- Joins a robot arm's last shaft to the roll joint that carries a gripper. 1,200 a year.
- Datum: the shaft's axis is x, the roll axis is z, and they cross at 0.
- Arm: an eye 45 mm wide and 40 mm across, centred on x = 0, turns a 30 mm shaft lying from x = -35 to 38. Its 8 mm key (DIN 6885) is on the +y side, at the +x end. An M8 screw from the -x side draws the shaft home.
- Push-in caps: 30 mm stub at the +x end, 15 mm at the -x end, each 5.5 long.
- Roll joint: a plate 88 square on z = 79, with M5 threads at (±7, ±37.5) and 5 mm dowels at (30, 32) and (-30, -32).
- Four wires come down the roll axis and need a sheltered loop. They leave through a 10 mm duct in the plate at (36.5, 0).
- An 8 mm post enters the -x side at z = 73.
- Load: 362 N along y, 351 mm above the shaft. Keep it light.

The wires need a hollow and the mass must be low, so I cast it in A356 round a sand core. The block to mill it from would weigh 3.9 kg, and no cutter reaches inside. Walls are 5.5 mm, but 2.5 mm under the wires' groove in the top. Both ears, the sloping rib and the bridge are one connected room, open at the top through a 24 mm mouth. Windows at the pivot let the bore's core carry the rest.

The core leaves a 56 mm hub round the keyed bore and its steel bush. The bridge is solid where the four M5 bolts pass, and they are recessed to a 12 mm grip. The sides facing the eye have 1.5° of draft from the parting at y = 0. Top, outer faces and bores are machined, and the keyway is slotted, for the other ear leaves a broach no way through.

The weak place would be a keyway in the casting itself. 362 N × 0.351 m = 127 N m puts 7.7 kN on a flank about 13 × 3 mm, some 200 MPa. That is too much for the casting, and the draw screw's friction doesn't save it: 16 kN × 0.15 × 10.7 mm holds 26 N m, a fifth, which leaves some 160 MPa. A356-T6 yields at 165 MPa and, with a factor of 1.5, may bear 110, so a keyway cut in it would be overloaded by over 40%. The hub therefore holds a 42CrMo4 bush, 30 mm inside, 44 mm outside and 19 mm long, with the keyway in it. Quenched and tempered, that steel yields at 650 MPa and, with the same factor, may bear 430, twice the 200 that the key brings without any friction. The bush and the hub that it needs add some 90 g. The bush is bonded in first, then bored and slotted in place, so that its bore lines up with the other ear's. The program draws it as a piece of its own and gives the fork a 44 mm seat for it. Retaining compound holds it: 127 N m at a radius of 22 mm is 5.8 kN on 2,300 mm², so the bond sees 2.5 MPa and can bear 10. The joint still needs a test.

The part in build123d (millimetres):

```python
"""Wrist fork. Here z = 0 is the fork's lowest point, 55 below the shaft's axis; x and y are the brief's."""

import math
from build123d import *

CLEAR = {2: 2.2, 2.5: 2.9, 3: 3.4, 4: 4.5, 5: 5.5, 8: 9}
PRESS = 0.02
LEAD_IN = 0.3
FORK_H, PIVOT_Z, BRIDGE_T, FORK_DRAFT, FORK_BLEND = 134, 55, 18.5, 1.5, 4
LEFT_EAR, RIGHT_EAR = (-54, -33), (25, 44)  # from, to in x
LEFT_EAR_OUTLINE, RIGHT_EAR_OUTLINE = [(42, 45), (36.5, 115), (19, FORK_H)], [(PIVOT_Z, PIVOT_Z), (35, 120.5), (20, FORK_H)]  # half width and height at the ends of tangent arcs
FORK_PAD_X, FORK_PAD_W, FORK_PAD_FROM, FORK_PAD_R = -25, 42, 36, 3
FORK_RIB_D, FORK_RIB_FROM, FORK_RIB_SLOPE = 52, 75, 44  # the round rib leaves the pad's face at this height
FORK_WALL, FORK_ROOM_W, FORK_MOUTH_D = 5.5, 46, 24  # the casting is cored
FORK_HUBS, FORK_WINDOWS = (30, 56), ((7, 10), (8, 16))  # left and right: the hubs in the ears, and the windows through which the pivot's core carries the rest
FORK_BORE, FORK_BORE_FLOOR = 30, 19
KEY_BUSH_D, GLUE_GAP = 44, 0.1  # a 42CrMo4 bush in the right ear carries the keyway; the gap, on diameter, is for retaining compound
FORK_KEY_W, FORK_KEY_TO = 8, 18.3  # DIN 6885 keyway for the arm's 30 shaft
DRAW_SCREW, DRAW_SCREW_SEAT = 8, 14  # the arm's M8 screw draws that shaft against the bore's floor
FORK_BOLTS, FORK_BOLT_GRIP, FORK_BOLT_ROOM = [(7, 37.5), (7, -37.5)], 12, 10
STACK_DOWELS, STACK_DOWEL_D, STACK_DOWEL_L = [(30, 32), (-30, -32)], 5, 14
SMALL_CAP_STUB = (15, 5.5)
PLATE_D = 100
PLATE_AF = 88
PLATE_T = 14
CONE_AT = 10
THUMB_SCREW_PITCH = 30
MAST_POST_D = 8
MAST_POST_FROM = -45
DUCT_X = 36.5
FORK_GROOVE_W, FORK_GROOVE_DEPTH = 10, 3  # in the top: the wires' way from the roll axis to the plate's duct
CUP_Z = FORK_H + PLATE_T
MAST_POSTS_Z = [CUP_Z + CONE_AT, CUP_Z + CONE_AT - THUMB_SCREW_PITCH]
DOWN = (Align.CENTER, Align.CENTER, Align.MAX)


def both(*points):
    """Each point and its twin across the centre line."""
    return [(side * x, y) for x, y in points for side in (1, -1)]


def tan(angle):
    return math.tan(math.radians(angle))


def discs(points, diameter):
    with BuildSketch() as sketch:
        with Locations(*points):
            Circle(diameter / 2)
    return sketch.sketch


def slot(start, end, width):
    with BuildSketch() as sketch:
        SlotCenterPoint((Vector(start) + Vector(end)) / 2, end, width)
    return sketch.sketch


def holes(points, diameter, start, end, plane=Plane.XY):
    """Holes square to the plane, between two heights above it."""
    extrude(plane.offset(start) * discs(points, diameter), end - start, dir=plane.z_dir, mode=Mode.SUBTRACT)


def seats(points, diameter, start, end, plane=Plane.XY):
    """Fitting holes, with a lead-in where they start."""
    holes(points, diameter, start, end, plane)
    with Locations(*[plane.offset(start).location * Pos(*point) * Rot(180 * (end > start), 0, 0) for point in points]):
        Cone(diameter / 2 - LEAD_IN, diameter / 2 + LEAD_IN, 2 * LEAD_IN, align=DOWN, mode=Mode.SUBTRACT)


def bosses(points, diameter, start, end, plane=Plane.XY):
    extrude(plane.offset(start) * discs(points, diameter), end - start, dir=plane.z_dir)


CENTRE = [(0, 0)]


def plate_outline():
    with BuildSketch() as sketch:
        Circle(PLATE_D / 2)
        Rectangle(PLATE_AF, PLATE_AF, mode=Mode.INTERSECT)
    return sketch.sketch


def ear_outline(points, stock=0):
    """Seen along the pivot: a half circle below, and tangent arcs from it over the shoulders to the flat top."""
    (radius, centre), (flat, top) = points[0], points[-1]
    with BuildSketch() as sketch:
        with BuildLine():
            flank = TangentArc(points[0], points[1], tangent=(0, 1))
            TangentArc(points[1], points[2], tangent=flank % 1)
            if stock:
                Line(points[2], (flat - stock, top + stock))
            mirror(about=Plane.YZ)
            ThreePointArc(points[0], (0, centre - radius), (-radius, centre))
            Line(*both((flat - stock, top + stock)))
        make_face()
    return sketch.sketch


def across(sketch, start, end, mode=Mode.ADD):
    """Extrudes a side view between two places on x."""
    return extrude(Plane.YZ.offset(start) * sketch, end - start, dir=(1, 0, 0), mode=mode)


def fork_rib(wall=0):
    """The round rib from the pad up to the bridge; with wall, the room in it."""
    axis = Plane((FORK_PAD_X, 0, FORK_RIB_FROM + FORK_RIB_D / 2 / math.cos(math.radians(FORK_RIB_SLOPE))), x_dir=(-tan(FORK_RIB_SLOPE), 0, 1), z_dir=(1, 0, tan(FORK_RIB_SLOPE)))
    with BuildPart() as rib:
        extrude(axis * discs(CENTRE, FORK_RIB_D - 2 * wall), FORK_H, both=True)
        split(bisect_by=Plane.YZ.offset(sum(LEFT_EAR) / 2 + FORK_WALL / 2))
        split(bisect_by=Plane.XY.offset(FORK_H - BRIDGE_T / 2), keep=Keep.BOTTOM)
    return rib.part


def fork_casting(stock=0):
    """The fork's outside as cast, parted at y = 0, with stock on its top and its outer faces."""
    under, gap, middle = FORK_H - BRIDGE_T, RIGHT_EAR[0] - LEFT_EAR[1], (RIGHT_EAR[0] + LEFT_EAR[1]) / 2
    with BuildPart() as fork:
        across(ear_outline(LEFT_EAR_OUTLINE, stock), LEFT_EAR[0] - stock, middle)
        across(ear_outline(RIGHT_EAR_OUTLINE, stock), middle, RIGHT_EAR[1] + stock)
        extrude(Plane.XY.offset(under) * plate_outline(), BRIDGE_T + stock)
        for side in (1, -1):  # the gap between the ears, and the bridge's underside, open away from the parting
            for y in (0, 2 * PIVOT_Z):
                with BuildSketch(Plane.XZ.offset(side * y)), Locations((middle, 0)):
                    RectangleRounded(gap + 2 * y * tan(FORK_DRAFT), 2 * (under + y * tan(FORK_DRAFT)), FORK_BLEND + 1)
            loft(mode=Mode.SUBTRACT)
        add(fork_rib())
        fillet(fork.edges(Select.NEW), FORK_BLEND)
        with BuildPart(mode=Mode.PRIVATE) as pad:
            with BuildSketch(Plane.XZ), Locations((FORK_PAD_X, FORK_PAD_FROM)):
                Rectangle(FORK_PAD_X - sum(LEFT_EAR) / 2, under - FORK_PAD_FROM, align=(Align.MAX, Align.MIN))
            extrude(amount=FORK_PAD_W / 2, both=True, taper=FORK_DRAFT)
            fillet(pad.edges().filter_by(lambda edge: abs(edge.center().Y) > FORK_PAD_W / 2 - 0.1), FORK_PAD_R)
        add(pad.part)
        fillet(fork.edges(Select.NEW), FORK_BLEND / 2)
    return fork.part


def fork_room():
    """What the sand core leaves: both ears, the rib and the bridge, open to the top and to the pivot's bores."""
    pivot, ceiling = [(0, PIVOT_Z)], FORK_H - FORK_WALL
    with BuildPart() as room:
        for points, (start, end), hub, top in zip((LEFT_EAR_OUTLINE, RIGHT_EAR_OUTLINE), (LEFT_EAR, RIGHT_EAR), FORK_HUBS, (ceiling - BRIDGE_T, ceiling - 1)):
            with BuildSketch(mode=Mode.PRIVATE) as side:
                add(ear_outline(points))
                offset(amount=-FORK_WALL)
                split(bisect_by=Plane.XZ.offset(-top))
                fillet(side.vertices().group_by(Axis.Y)[-1], 2 * FORK_BLEND)
                add(discs(pivot, hub), mode=Mode.SUBTRACT)
            ear = across(side.sketch, start + FORK_WALL, end - FORK_WALL, Mode.PRIVATE)
            add(ear.fillet(FORK_PAD_R, ear.edges().filter_by(Plane.YZ)))
        add(fork_rib(FORK_WALL))
        with BuildPart() as bridge:
            with Locations((sum(LEFT_EAR) / 2 + FORK_WALL / 2, 0, ceiling)):
                Box((sum(RIGHT_EAR) - sum(LEFT_EAR)) / 2, FORK_ROOM_W, BRIDGE_T - 2 * FORK_WALL, align=(Align.MIN, Align.CENTER, Align.MAX))
            fillet(bridge.edges(), FORK_PAD_R)
        bosses(CENTRE, FORK_MOUTH_D, ceiling - 1, FORK_H)
        for (start, _), hub, window in zip((LEFT_EAR, RIGHT_EAR), FORK_HUBS, FORK_WINDOWS):
            with BuildSketch(Plane.XY.offset(PIVOT_Z)), Locations((start + FORK_WALL + window[0] / 2, 0)):
                RectangleRounded(*window, FORK_BLEND / 2)
            extrude(amount=hub / 2 + FORK_WALL, both=True)
    return room.part


left, right, pivot = LEFT_EAR[0], RIGHT_EAR[1], [(0, PIVOT_Z)]
with BuildPart() as fork:
    add(fork_casting())
    add(fork_room(), mode=Mode.SUBTRACT)
    seats(pivot, KEY_BUSH_D, right, 0, Plane.YZ)
    seats(pivot, FORK_BORE, right, left + FORK_BORE_FLOOR, Plane.YZ)
    seats(pivot, SMALL_CAP_STUB[0], left, left + DRAW_SCREW_SEAT, Plane.YZ)
    holes(pivot, CLEAR[DRAW_SCREW], left, 0, Plane.YZ)
    seats([(0, MAST_POSTS_Z[1])], MAST_POST_D, left, MAST_POST_FROM + 0.5, Plane.YZ)
    holes(both(*FORK_BOLTS), CLEAR[5], FORK_H, FORK_H - BRIDGE_T)
    holes(both(*FORK_BOLTS), FORK_BOLT_ROOM, FORK_H - FORK_BOLT_GRIP, FORK_H - BRIDGE_T)
    seats(STACK_DOWELS, STACK_DOWEL_D - PRESS, FORK_H, FORK_H - STACK_DOWEL_L / 2 - 1)
    extrude(Plane.XY.offset(FORK_H) * slot((0, 0), (DUCT_X, 0), FORK_GROOVE_W), -FORK_GROOVE_DEPTH, mode=Mode.SUBTRACT)

with BuildPart() as key_bush:  # a piece of its own, shown as bored and slotted in the fork
    bosses(pivot, KEY_BUSH_D - GLUE_GAP, RIGHT_EAR[0], right, Plane.YZ)
    seats(pivot, FORK_BORE, right, RIGHT_EAR[0], Plane.YZ)
    with Locations((0, 0, PIVOT_Z)):
        Box(right, FORK_KEY_TO, FORK_KEY_W, align=(Align.MIN, Align.MIN, Align.CENTER), mode=Mode.SUBTRACT)

result = fork.part
```
